In a servo joint this shaft carries the rotor, drives the gear and turns the encoder's magnet, at 1,500 rpm and up to 1 N m.

Positions are from the front bearing's rear face, positive toward the gear:

- Front bearing, 12 mm bore, 0 to 6 mm; a loose spacer of 12.1 mm bore, 6 to 12 mm.
- Gear coupling, 10 mm bore, 12 to 23.8 mm, with a 3 × 3 × 8 key. An M4 end screw, through a 2.2 mm disc that covers the coupling's bore, clamps coupling, spacer and bearing together.
- Aluminium rotor hub, 12 mm bore, −10.5 to −3.5 mm, fitted from the rear, with a 4 × 4 × 8 key. It must stay tight at 100 °C.
- Rear bearing, 10 mm bore, −24.5 to −19.5 mm, pressed forward with 75 N.
- Magnet holder: 4.95 mm stem, 6 mm long, bonded into the rear end; its head starts at −26.5 mm.
- Quantity: 1,500 a year.

Strength is not the issue: 1 N m gives about 5 MPa in a solid 10 mm shaft, and even several times that at keyway and thread would do no harm. What matters is that four seats run true to each other, so the shaft is turned from 42CrMo4 and the seats are ground in one holding.

A 15 mm collar, 3.5 mm wide, stops the front bearing on one side and the rotor hub on the other. The hub's seat is 12.045 mm, a press fit that outlasts the aluminium's greater expansion. Behind it the shaft drops to 11.8 mm, so the hub slides on freely until it reaches its seat. Bearing journals are 12.005 and 10.005 mm.

The 12 mm part ends 1 mm short of the coupling and the shaft's tip 0.3 mm short of the coupling's face, so the end screw clamps the stack and not the shaft. The coupling's keyway, 1.8 mm deep, leaves 1.2 mm over the M4 thread. At the rear a 5 mm hole, reamed 7 mm deep, takes the stem.

The part in CadQuery (millimetres):

```python
"""Motor shaft, along z, which points to the gear; the front bearing's rear face is at z = 2."""

import cadquery as cq

CAM_SEAT_PLAY = 0.01
PRESS, BEARING_FIT = 0.045, 0.005  # interference on the diameter: the hub, in a reamed bore, stays tight when hot; k5 journals
EDGE = 0.2  # broken edges
LEAD_IN = 0.4
TAP_DRILL = {2.5: 2.05, 3: 2.5, 4: 3.3}
HOUSING_L = 20.5
SHOULDER_L = 3
STACK_L = 10
ROTOR_L = 12
FRONT_T = 5
FRONT_SEAT = 2
REAR_LIP_T = 1.5
BRIM_T = 3
RACE_L = 15.5
LIP_L = 3
SPLINE_T = 5.5
CAM_L = 11.8
CAM_SETBACK = 1.2
FRONT_BEARING, REAR_BEARING = (12, 24, 6), (10, 19, 5)  # 6901 and 6800, sealed (2RS), with C3 clearance
COLLAR_D, COLLAR_L, RELIEF_D, CAM_SEAT_D = 15, 3.5, 11.8, 10
SHAFT_TAIL, END_M, END_THREAD, END_DRILLED, END_GAP = 2, 4, 8.5, 11, 0.3
KEY_L = 8  # DIN 6885 A; for each key its width, and the keyway's depth in the shaft
CAM_KEY_W = 3
CAM_KEY_IN = 1.8
HUB_KEY_W = 4
HUB_KEY_IN = 2.5
WAVE_WASHER_T = 0.25
WAVE_WASHER_H = 1
WAVE_WASHERS = 3  # nested, they press with 75 N; the gear pulls the shaft the other way with 41 N, and 66 N at peak torque
HUB_FLOOR_T = 2.5
HUB_LIP_T = 1
STEM_D = 5
STEM_REAMED = 7
Z_HOUSING = -FRONT_T - HOUSING_L
Z_STACK = -FRONT_T - SHOULDER_L - STACK_L
Z_ROTOR = Z_STACK - (ROTOR_L - STACK_L) / 2
Z_WASHER = Z_HOUSING + REAR_LIP_T
Z_REAR_BEARING = Z_WASHER + WAVE_WASHER_H + (WAVE_WASHERS - 1) * WAVE_WASHER_T
Z_SHAFT_END = Z_REAR_BEARING - SHAFT_TAIL
Z_COLLAR = FRONT_SEAT - COLLAR_L
Z_RACE_FACE = BRIM_T + RACE_L
Z_SPLINE = Z_RACE_FACE + LIP_L
Z_FLANGE = Z_SPLINE + SPLINE_T
Z_CAM_FACE = Z_FLANGE - CAM_SETBACK
Z_CAM = Z_CAM_FACE - CAM_L
Z_CAM_KEY, Z_HUB_KEY = Z_CAM + CAM_L / 2, Z_COLLAR - 0.5 - KEY_L / 2
HUB_SEAT_D = FRONT_BEARING[0]
HUB_FACE = ROTOR_L + HUB_LIP_T
Z_SHAFT_TOP, Z_HUB_SEAT = Z_CAM_FACE - END_GAP, Z_ROTOR + HUB_FACE - HUB_FLOOR_T - 1
Z_REAR_SHOULDER = Z_REAR_BEARING + REAR_BEARING[2]
FRONT_JOURNAL_D, REAR_JOURNAL_D = FRONT_BEARING[0] + BEARING_FIT, REAR_BEARING[0] + BEARING_FIT
SHAFT_FRONT = [(CAM_SEAT_D - CAM_SEAT_PLAY, Z_SHAFT_TOP, LEAD_IN), (CAM_SEAT_D - CAM_SEAT_PLAY, Z_CAM - 1), (FRONT_JOURNAL_D, Z_CAM - 1, LEAD_IN),
               (FRONT_JOURNAL_D, FRONT_SEAT), (COLLAR_D, FRONT_SEAT, EDGE)]
SHAFT_REAR = [(COLLAR_D, Z_COLLAR, EDGE), (HUB_SEAT_D + PRESS, Z_COLLAR), (HUB_SEAT_D + PRESS, Z_HUB_SEAT), (RELIEF_D, Z_HUB_SEAT - 0.8),
              (RELIEF_D, Z_REAR_SHOULDER), (REAR_JOURNAL_D, Z_REAR_SHOULDER), (REAR_JOURNAL_D, Z_SHAFT_END, LEAD_IN)]
KEYWAYS = [(CAM_SEAT_D, Z_CAM_KEY, CAM_KEY_W, CAM_KEY_IN), (HUB_SEAT_D, Z_HUB_KEY, HUB_KEY_W, HUB_KEY_IN)]


def chamfered(corners):
    """The (radius, z) points of a closed outline, with its chamfers cut."""
    points = [cq.Vector(c[0] / 2, c[1]) for c in corners]
    out = []
    for k, (here, corner) in enumerate(zip(points, corners)):
        if len(corner) == 2:
            out.append(here)
        else:
            out += [here + (other - here).normalized() * corner[2] for other in (points[k - 1], points[(k + 1) % len(points)])]
    return [(p.x, p.y) for p in out]


def turned(corners):
    return cq.Workplane("XZ").polyline(chamfered(corners)).close().revolve(360, (0, 0, 0), (0, 1, 0))


def drilled(d, depth, mouth_d, mouth_depth):
    """A blind hole below z = 0 with its drill point; the mouth is the tapped or reamed part."""
    mouth = [(mouth_d, 0), (mouth_d, -mouth_depth), (d, -mouth_depth)]
    return turned([(0, 0), *mouth, (d, -depth), (0, -depth - 0.3 * d)])


def tapped(m, thread, depth):
    return drilled(TAP_DRILL[m], depth, m, thread)


shaft = turned([(0, Z_SHAFT_TOP), *SHAFT_FRONT, *SHAFT_REAR, (0, Z_SHAFT_END)])
for seat_d, z, width, depth in KEYWAYS:
    keyway = cq.Workplane("YZ", origin=(seat_d / 2 - depth, 0, z)).slot2D(KEY_L, width, 90).extrude(width)
    shaft = shaft.cut(keyway)

end_hole, stem_hole = tapped(END_M, END_THREAD, END_DRILLED), drilled(STEM_D - 0.2, STEM_REAMED + 1, STEM_D, STEM_REAMED)
shaft = shaft.cut(end_hole.translate((0, 0, Z_SHAFT_TOP)))
shaft = shaft.cut(stem_hole.rotate((0, 0, 0), (1, 0, 0), 180).translate((0, 0, Z_SHAFT_END)))

result = shaft
```
